A cabinet door is shut by three cams on one upright line, and this link makes the lower and upper cams follow the middle one, which the handle turns by 90°. From the middle cam's axis the others lie 745 mm below and 635 mm above; each has a crank pin 8 mm in diameter at 24 mm radius, which swings from 45° below to 45° above the horizontal, and each outer cam needs up to 1.3 N m. On the cams' axes, level with the link, sit screw heads up to 14.2 mm across. On the cranks' side a fan housing stands 36 mm from the line of axes, and 1,000 links are needed a year for this sheltered place inside the door.

At either end of the swing the crank gives a lever of only 24 x cos 45° = 17 mm, so each outer cam takes 1.3 / 0.017 = about 77 N, as a pull on one side of the handle and a push on the other.

Push decides the section. A strip of 16 x 3 mm, pinned over the longer 745 mm, buckles at about 134 N, which leaves a factor of 1.7. There is little room for a wider strip: at mid-swing the edge reaches 24 + 8 = 32 mm, 4 mm short of the fan housing, and at either end of the swing the other edge passes 17 - 8 = 9 mm from the axes, 1.9 mm clear of the largest screw head.

Three holes of 8.2 mm fit the pins with 0.2 mm play. The strip is laser-cut flat from galvanised sheet, with rounded corners, and needs no folding or further coat.

The model, in build123d:

```python
"""Latch rod."""

from build123d import *

STOUT = 3
HANDLE_Z = 1045
CAM_Z = (300, HANDLE_Z, 1680)
PIVOT_D = 8


def corners(w, h, x=0, y=0):
    return [(x - w / 2, y - h / 2), (x + w / 2, y - h / 2), (x + w / 2, y + h / 2), (x - w / 2, y + h / 2)]


def outline(points):
    return Face(Wire.make_polygon([Vector(p) for p in points]))


def drill(spots, d, plane=Plane.XY, reach=2500):
    """Round holes square to the plane, as far as reach to both sides of it."""
    discs = [plane * Pos(*spot) * Face(Wire.make_circle(d / 2)) for spot in spots]
    extrude(Sketch(discs), amount=reach, both=True, mode=Mode.SUBTRACT)


def rounded(w, h, r):
    face = outline(corners(w, h))
    return face.fillet_2d(r, face.vertices()) if r else face


with BuildPart() as rod:
    extrude(Pos(0, (CAM_Z[0] + CAM_Z[2]) / 2 - HANDLE_Z) * rounded(16, CAM_Z[2] - CAM_Z[0] + 18, 6), amount=STOUT)
    drill([(0, z - HANDLE_Z) for z in CAM_Z], PIVOT_D + 0.2)

result = rod.part
```
